- Job: the wearing surface at the tip of a motor-driven lever, where a link pin swivels.
- Pin: steel, 3 mm, right through the lever and parallel to the lever's own pivot.
- Lever: glass-filled nylon. At the tip it is 5 mm thick and about 7 mm across, centred on the pin. Datum: its flat outer face.
- Up to 0.6 mm may stand proud of the outer face. Nothing may stand proud of the opposite face, 5 mm away.
- Load: 2.8 N across the pin in normal use, 4.1 N when the link sticks, and 14 N for a moment if that stops the lever at full speed. The pin rocks by up to half a turn, 20,000 times.
- Dry room, no regular oiling.
- 20,000 a year.

The pin would wear a nylon hole oval, so the tip gets a metal liner. Pressure isn't the problem: 4.1 N on a 3 mm bore with 4.6 mm of full length is 0.3 MPa, and the 14 N blow is 1 MPa. Free-cutting brass suits that against a steel pin, and it turns quickly from bar.

The body is 4.6 mm across. That gives a wall of 0.8 mm and leaves about 1.2 mm of nylon around it. It is 5 mm long, flush with the lever's inner face. The lever is moulded round the body, and the nylon grips it as it shrinks.

A flange of 5.6 by 0.4 mm lies on the outer face and stops the bushing from being pushed inward through the lever. Both ends of the bore have a 0.4 mm chamfer, so the pin can enter from either side. A bore of 3.00 mm would leave a 3 mm pin no play to swivel, so it is reamed to 3.02 to 3.04 mm, which gives the pin 0.02 to 0.04 mm. The program draws the middle of that, 3.03 mm.

The part in build123d (millimetres):

```python
"""Tip bushing."""

from build123d import *

TIP_BOSS_H = 5
TIP_BORE, TIP_BUSH_D, TIP_FLANGE_D, TIP_FLANGE_T, TIP_CHAMFER = 3.03, 4.6, 5.6, 0.4, 0.4  # the bore is reamed to 3.02 to 3.04, so that a 3 mm pin can swivel


def outline(corners, plane=Plane.XY):
    """A face through corners (x, y) or (x, y, radius)."""
    with BuildSketch() as sketch:
        Polygon(*[c[:2] for c in corners], align=None)
        for x, y, r in (c for c in corners if len(c) == 3):
            fillet(sketch.vertices().sort_by_distance((x, y, 0))[0], r)
    face = sketch.sketch.face()
    return plane * (face if face.normal_at().Z > 0 else -face)


def section(corners):
    """A half section (radius, z) to revolve about Z."""
    return outline(corners, Plane.XZ)


def tip_bushing_section():
    bore, body, rim, c = TIP_BORE / 2, TIP_BUSH_D / 2, TIP_FLANGE_D / 2, TIP_CHAMFER
    return [(bore + c, -TIP_FLANGE_T), (rim, -TIP_FLANGE_T), (rim, 0), (body, 0), (body, TIP_BOSS_H), (bore + c, TIP_BOSS_H), (bore, TIP_BOSS_H - c), (bore, c - TIP_FLANGE_T)]


with BuildPart() as bushing:
    revolve(section(tip_bushing_section()), Axis.Z)

result = bushing.part
```
